- Closes the top of a vertical ram and carries the bumpers that catch it.
- Datum: centre of the lower face, on the ram's axis; y across, z towards the rack.
- Ram: 60 mm square, M6 threads at y = ±21.5, z = ±17.5, and 4 mm pins at y = ±23.
- The rack's end, over y = 15 to 28 and z = 30 to 47, pushes up with 950 N.
- A 26 × 8 mm ball bearing sits on the axis, with a 12 mm shaft below it. It must stand 2 mm proud on top to centre a motor mount, which takes M4 screws at y = ±6, z = ±16.
- Two bumpers underneath, 16 mm wide and 76 long, centred at y = ±55, with M4 screws at y = ±52.5, z = ±11.5.
- If the brake fails, each bumper pushes up with about 8 kN. The plate must hold, but may be replaced afterwards.
- 300 a year.

The fall decides the thickness. The bumpers push the plate's ends up while the ram hangs from the four M6 screws. From the screws to the middle of the contact is about 35 mm, so the section through the screw holes sees 280 N m. At 10 mm thick that is 290 to 310 MPa, over the 276 MPa yield of 6061-T6. The plate may stay bent after a full fall, which the brief allows; a drop test must show that it and its screws hold.

At 126 × 76 mm it just covers both bumpers. It also covers 8 mm of the rack's end, where 950 N gives 9 MPa.

The bearing seat is 6 mm deep, which leaves the bearing 2 mm proud. A 22 mm bore below it clears the shaft and keeps a ledge under the outer ring.

Seat, dowel holes and screw holes are milled in one set-up, so the bearing lies true to the ram's pins.

CAD program (build123d, mm):

```python
"""Stop plate."""

import math
from collections import namedtuple
from build123d import *

LEAD_IN = 0.5  # chamfer at the mouths of the bearing seat and the bore
PRESS = 0.02  # clearance of the dowel holes, which slip over the ram's pins
Metric = namedtuple("Metric", "pitch core clear head bore sink key")
METRIC = {
    3: Metric(0.5, 2.5, 3.4, 5.5, 6.5, 3.5, 2.5),
    4: Metric(0.7, 3.3, 4.5, 7, 8, 4.5, 3),
    5: Metric(0.8, 4.2, 5.5, 8.5, 9.5, 5.5, 4),
    6: Metric(1, 5, 6.6, 10, 11, 6.5, 5),
    10: Metric(1.5, 8.5, 11, 16, 18, 10.5, 8),
}
RUN_OUT = 3  # pitches drilled beyond a blind thread
DRILL_POINT = 140
DOWEL_D = 4
Bearing = namedtuple("Bearing", "bore outside width inner")  # inner: outside of the inner ring
B6000 = Bearing(10, 26, 8, 15.1)
Holes = namedtuple("Holes", "name kind size face points depth drilled_through", defaults=(None, False))
WAY = {"+X": (1, 0, 0), "-X": (-1, 0, 0), "+Y": (0, 1, 0), "-Y": (0, -1, 0), "+Z": (0, 0, 1), "-Z": (0, 0, -1)}
SIDES = (-1, 1)


def corners(across, high):
    return [(a * across / 2, b * high / 2) for b in SIDES for a in SIDES]


PORT_Y = 21.5
PORT_Z = 17.5
PORTS = corners(2 * PORT_Y, 2 * PORT_Z)
RAM_DOWELS = [(s * 23, 0) for s in SIDES]  # the ram's pins
PLATE_T = 10
BASE_W = 200
STOP_W, STOP_H = 126, 76
STOP_SEAT, STOP_BORE = 6, 22  # the bearing stands 2 proud and pilots the motor mount
BUMPER_W = 16
BUMPER_Y = (STOP_W - BUMPER_W) / 2
POCKET_W = 11
POCKET_Y = (POCKET_W - BUMPER_W) / 2
BUMPER_SCREWS = 23
BUMPER_FIXINGS = corners(2 * (BUMPER_Y + POCKET_Y), BUMPER_SCREWS)
MOUNT_SCREWS = corners(12, 32)
STOP_HOLES = [
    Holes("ram screws", "sunk", 6, "+X", [(PLATE_T, y, z) for y, z in PORTS]),
    Holes("motor mount screws", "tapped", 4, "+X", [(PLATE_T, y, z) for y, z in MOUNT_SCREWS]),
    Holes("bumper screws", "tapped", 4, "+X", [(PLATE_T, y, z) for y, z in BUMPER_FIXINGS]),
    Holes("ram dowels", "reamed", DOWEL_D + PRESS, "+X", [(PLATE_T, y, z) for y, z in RAM_DOWELS]),
]
FROM_TOP = (Align.CENTER, Align.CENTER, Align.MAX)


def facing(face, point):
    """A place whose z looks the given way."""
    return Plane(origin=point, x_dir=(0, 1, 0) if face[1] == "X" else (1, 0, 0), z_dir=WAY[face]).location


def blind_drill(d, depth):
    Cylinder(d / 2, depth, align=FROM_TOP, mode=Mode.SUBTRACT)
    with Locations((0, 0, -depth)):
        Cone(0, d / 2, d / 2 / math.tan(math.radians(DRILL_POINT / 2)), align=FROM_TOP, mode=Mode.SUBTRACT)


def cut_holes(patterns):
    """Cuts hole patterns into the part that is being built."""
    through = BASE_W
    for holes in patterns:
        with Locations(*[facing(holes.face, point) for point in holes.points]):
            if holes.kind == "sunk":
                screw = METRIC[holes.size]
                Cylinder(screw.clear / 2, through, align=FROM_TOP, mode=Mode.SUBTRACT)
                Cylinder(screw.bore / 2, holes.depth or screw.sink, align=FROM_TOP, mode=Mode.SUBTRACT)
                continue
            Cylinder(holes.size / 2, holes.depth or through, align=FROM_TOP, mode=Mode.SUBTRACT)
            if holes.kind == "tapped" and holes.depth:
                screw = METRIC[holes.size]
                blind_drill(screw.core, through if holes.drilled_through else holes.depth + RUN_OUT * screw.pitch)
            if holes.kind == "reamed":
                Cone(holes.size / 2, holes.size / 2 + 0.3, 0.3, align=FROM_TOP, mode=Mode.SUBTRACT)
                if holes.depth:
                    blind_drill(round(holes.size) - 0.2, holes.depth + 1)


def turned(outline, axis=Axis.Z, mode=Mode.ADD):
    """Revolves an outline of (radius, place along the axis) in the part that is being built."""
    with BuildSketch(Plane.XZ if axis == Axis.Z else Plane.YX) as half:
        Polygon(*outline, align=None)
    revolve(half.sketch.faces(), axis, mode=mode)


def seat(d, start, end, axis=Axis.X):
    """A bore on the axis, with a lead-in at its start."""
    lead = math.copysign(LEAD_IN, end - start)
    turned([(0, start), (d / 2 + LEAD_IN, start), (d / 2, start + lead), (d / 2, end), (0, end)], axis, Mode.SUBTRACT)


with BuildPart() as plate:
    with BuildSketch(Plane.YZ):
        Rectangle(STOP_W, STOP_H)
    extrude(amount=PLATE_T)
    seat(B6000.outside, PLATE_T, PLATE_T - STOP_SEAT)
    seat(STOP_BORE, 0, PLATE_T)
    cut_holes(STOP_HOLES)

result = plate.part
```
